Each of a duct robot's two tool arms needs a straight member that carries a whip head and brings it compressed air. Distances run from the shoulder at its inner end.

- Inner end: a 10 mm socket, 14.5 mm deep, in a 20 mm round root, with an upright 3 mm cross pin 7 mm deep.
- Outer end, at 130 mm: a quick coupling with a 10 mm long G1/4 thread, sealing on a ring 18 mm across and 1.5 mm thick.
- Air comes in from above at 40 mm by an M7 elbow with a 5 mm thread and a 9 mm hexagon.
- A rubber sleeve of 19 mm bore is stretched over the outside.
- 12 bar in use, 17 bar in test.
- A hand may push 100 N on the head, 192.5 mm out.
- 120 a year.

The push bends the inner spigot most: 100 N x 192.5 mm = 19.3 N m on a 9.96 mm round is 198 MPa. The cross hole, at about half that moment, sees much the same. 7075 bar carries both.

The body is 20 mm round, which stretches the sleeve by 1 mm and leaves a full face for the 18 mm sealing ring. The spigot is 13.5 mm long, so the shoulder seats before the tip.

Air needs only the outer part. The G1/4 tapping drill, 11.8 mm, runs 80 mm deep from the head's end. Carried on under the elbow it would leave just 2.1 mm for the M7 thread. So the bore narrows to 8 mm before the port, which gives 4 mm. It ends at 36 mm, and the inner end stays solid.

The elbow's face is sunk 2 mm, to make a whole 11 mm circle for its seal.

The lathe does outside and bores, the mill port and pin hole.

CAD program (FreeCAD, mm):

```python
"""Lance, along z as it is turned, from the shoulder at z = 0; +x is up on the robot."""

import FreeCAD as App
import Part
from FreeCAD import Vector

TAP_DRILL = {2: 1.6, 3: 2.5, 4: 3.3, 5: 4.2, 6: 5, 7: 6, 9.73: 8.8, 12: 11, 13.16: 11.8}
G14 = 13.16
DRILL_POINT = 0.3  # length of a 118 degree point, in diameters
SLIP = 0.04  # taken off a spigot
PORT_FACE_D = 11
ARM_PORT = 7
SPIGOT_D = 10
SPIGOT_L = 13.5
CROSS_PIN_D = 3
CROSS_PIN_AT = 7
LANCE_D = 20
LANCE_L = 130
LANCE_PORT = 40
LANCE_BORE, LANCE_PORT_R, PIPE_TAP, PIPE_DRILL = 8, 8, 11, 80  # the bore narrows before the port, which has a whole face and 4 of wall under it
LANCE_BORE_END = LANCE_PORT - 4
LANCE_OUTSIDE = [(SPIGOT_D - SLIP - 1, -SPIGOT_L), (SPIGOT_D - SLIP, 0.5 - SPIGOT_L), (SPIGOT_D - SLIP, 0), (LANCE_D - 0.8, 0), (LANCE_D, 0.4), (LANCE_D, LANCE_L - 0.4), (LANCE_D - 0.8, LANCE_L)]
X, Z = Vector(1, 0, 0), Vector(0, 0, 1)


def half_section(outside, inside=()):
    """The section of a turned piece, from lists of (diameter, z) that both rise in z."""
    inside = inside or [(0, outside[0][1]), (0, outside[-1][1])]
    points = [Vector(d / 2, 0, z) for d, z in [*outside, *reversed(inside)]]
    return Part.Face(Part.makePolygon(points + points[:1]))


def drilled(d, depth):
    """A blind hole down from z = 0, with the drill's point."""
    section = half_section([(0, -depth - DRILL_POINT * d), (d, -depth), (d, 0)], [(0, 0)])
    return section.revolve(Vector(0, 0, 0), Z, 360)


def tapped(d, depth, drill):
    """A tapped hole down from z = 0: the thread at its major diameter, and the tap drill beyond it."""
    thread = Part.makeCylinder(d / 2, depth, Vector(0, 0, -depth))
    return drilled(TAP_DRILL[d], drill).fuse(thread).removeSplitter()


lance = half_section(LANCE_OUTSIDE).revolve(Vector(0, 0, 0), Z, 360)

top = Vector(0, 0, LANCE_L)
lance = lance.cut(tapped(G14, PIPE_TAP, PIPE_DRILL).translated(top))
lance = lance.cut(drilled(LANCE_BORE, LANCE_L - LANCE_BORE_END).translated(top))

lance = lance.cut(Part.makeCylinder(PORT_FACE_D / 2, LANCE_D, Vector(LANCE_PORT_R, 0, LANCE_PORT), X))
lance = lance.cut(Part.makeCylinder(ARM_PORT / 2, LANCE_PORT_R, Vector(0, 0, LANCE_PORT), X))

lance = lance.cut(Part.makeCylinder(CROSS_PIN_D / 2, LANCE_D, Vector(-LANCE_D / 2, 0, -CROSS_PIN_AT), X))

result = lance.removeSplitter()
Part.show(result)
```
